- Closes the underside of a floor-mounted robot's round base, so that splashed coolant and dust stay out of the cable room (IP54).
- Datum: the floor, on which the base stands.
- The base has a machined, downward-facing ring seat 14 mm above the floor. It reaches from the 342 mm opening out to a 375 mm recess wall, and it is iron, thick enough for 9 mm of thread.
- A rubber gasket lies between; it is 2 mm thick and must be squeezed evenly to 1.6 mm all round.
- Nothing may touch the floor, screw heads included.
- It carries no load but the gasket's pressure. It comes off when the harness is serviced.
- The cable room holds 400 V leads, so the plate must be bonded to the earthed base.
- 300 a year.

The gasket sets this part: it must stay pressed between the screws as well as under them. I use a flat disc of 4 mm 5052 sheet with 24 M5 screws on a 356 mm circle, which puts them 47 mm apart, less than twelve times the plate's thickness. The circle leaves about 4 mm of seat inside each hole and 5 mm of plate outside it.

At 372 mm the disc drops into the recess with 1.5 mm all round. Gasket, plate and a 5 mm screw head take up 10.6 of the 14 mm, so the heads stay about 3 mm off the floor.

Everything is one laser contour with 5.5 mm clearance holes, so no drilling is needed. The plate weighs 1.2 kg, light enough to hold up with one hand while the first screws go in. It is painted against the coolant. Paint and rubber insulate it, so one screw has a toothed washer under its head, which bites through the paint and bonds the plate to the base. The washer is 0.6 mm thick and leaves that head 2.8 mm off the floor.

The model, in CadQuery:

```python
"""Floor plate. z = 0 is the face on the gasket, 12.4 mm above the floor, and z points down."""

import cadquery as cq

CLEAR = {3: 3.4, 4: 4.5, 5: 5.5, 6: 6.6, 8: 9, 10: 11, 12: 13.5}
FLOOR = (372, 4)
FLOOR_BOLTS = (24, 356, 5, 7.5)

diameter, thick = FLOOR
count, pcd, m, start = FLOOR_BOLTS

result = (
    cq.Workplane("XY")
    .circle(diameter / 2)
    .polarArray(pcd / 2, start, 360, count)
    .circle(CLEAR[m] / 2)
    .extrude(thick)
)
```
